An energy chain beside a gantry rail needs its moving end carried by the carriage, which runs at up to 1.8 m/s. The carriage's upright side face has a slot for M3 square nuts; the chain's end bracket must sit level 22 mm above that slot, with its middle 64 mm out from the face. The bracket's foot is 26 mm long, and together with its cable clamp it reaches 34.5 mm to each side of the chain's middle; two M3 screws hold both, 61 mm apart and 21 mm from the chain's mouth. In normal travel, chain and cables pull with less than 20 N in any direction, and one arm is needed for each of 300 gantries a year.

An upright face and a level seat make a right angle, so I saw the arm from 6063 angle bar and only drill and tap it in a jig.

The level leg is 101.6 mm long, because the clamp's outer end lies at 64 + 34.5 = 98.5 mm. The upright leg hangs down 31.75 mm, past the slot at 22 mm, and lies flat on the carriage's side. Two 3.4 mm holes, 18 mm apart, take screws into the slot's nuts, so the arm can be slid along before it is tightened.

I cut the bar 28 mm wide, 2 mm more than the bracket's foot. The 5 mm wall is thick enough to tap M3 straight through, so no nuts are needed under the chain.

Strength is no concern. With 20 N at the outer screw, the bend at the root is 20 × 89.5 / (28 × 5² / 6) = 15 MPa.

The part in CadQuery (millimetres):

```python
"""X cable arm. The origin lies on the carriage's side face, level with the chain's seat: x points down, y along the rail
toward the chain's mouth, and z out from the face."""

import cadquery as cq

SPAN = 700
CLEAR = {3: 3.4, 4: 4.5, 5: 5.5, 6: 6.6}


def grid(xs, ys):
    return [(x, y) for x in xs for y in ys]


def both(v):
    return (-v, v)


FOOT_T = 12
SHEET = 1.52
CARRIAGE_W = 138
CARRIAGE_Z = 50
CARRIAGE_SLOT_Z = 13.5
RAIL_Z = FOOT_T
CABLE_PITCH = 6.5
X_LANES = 8
CHAIN_R = 48
CHAIN_SIDE = 4
X_CHAIN_X = 483
CHAIN_END_L = 26
BAR_W = 10
BAR_Y = BAR_W / 2 - CHAIN_END_L
ARM_W, ARM_WALL = CHAIN_END_L + 2, 5
X_ARM = (31.75, 101.6, ARM_WALL)
X_SHELF_Z = SHEET + 2 * CHAIN_R
X_ARM_SCREWS = grid([X_SHELF_Z - RAIL_Z - CARRIAGE_Z - CARRIAGE_SLOT_Z], both(9))


def bar_gap(lanes):
    return lanes * CABLE_PITCH + 1


def bar_screws(lanes):
    return both(bar_gap(lanes) / 2 + CHAIN_SIDE)


X_ARM_TAPS = [(CHAIN_END_L / 2 + BAR_Y, X_CHAIN_X - (SPAN + CARRIAGE_W) / 2 + s) for s in bar_screws(X_LANES)]

foot, shelf, wall = X_ARM
arm = (
    cq.Workplane("XZ")
    .polyline([(0, 0), (foot, 0), (foot, wall), (wall, wall), (wall, shelf), (0, shelf)])
    .close()
    .extrude(ARM_W / 2, both=True)
)
screws = cq.Workplane("XY").pushPoints(X_ARM_SCREWS).circle(CLEAR[3] / 2).extrude(wall)
taps = cq.Workplane("YZ").pushPoints(X_ARM_TAPS).circle(3 / 2).extrude(wall)  # M3

result = arm.cut(screws).cut(taps)
```
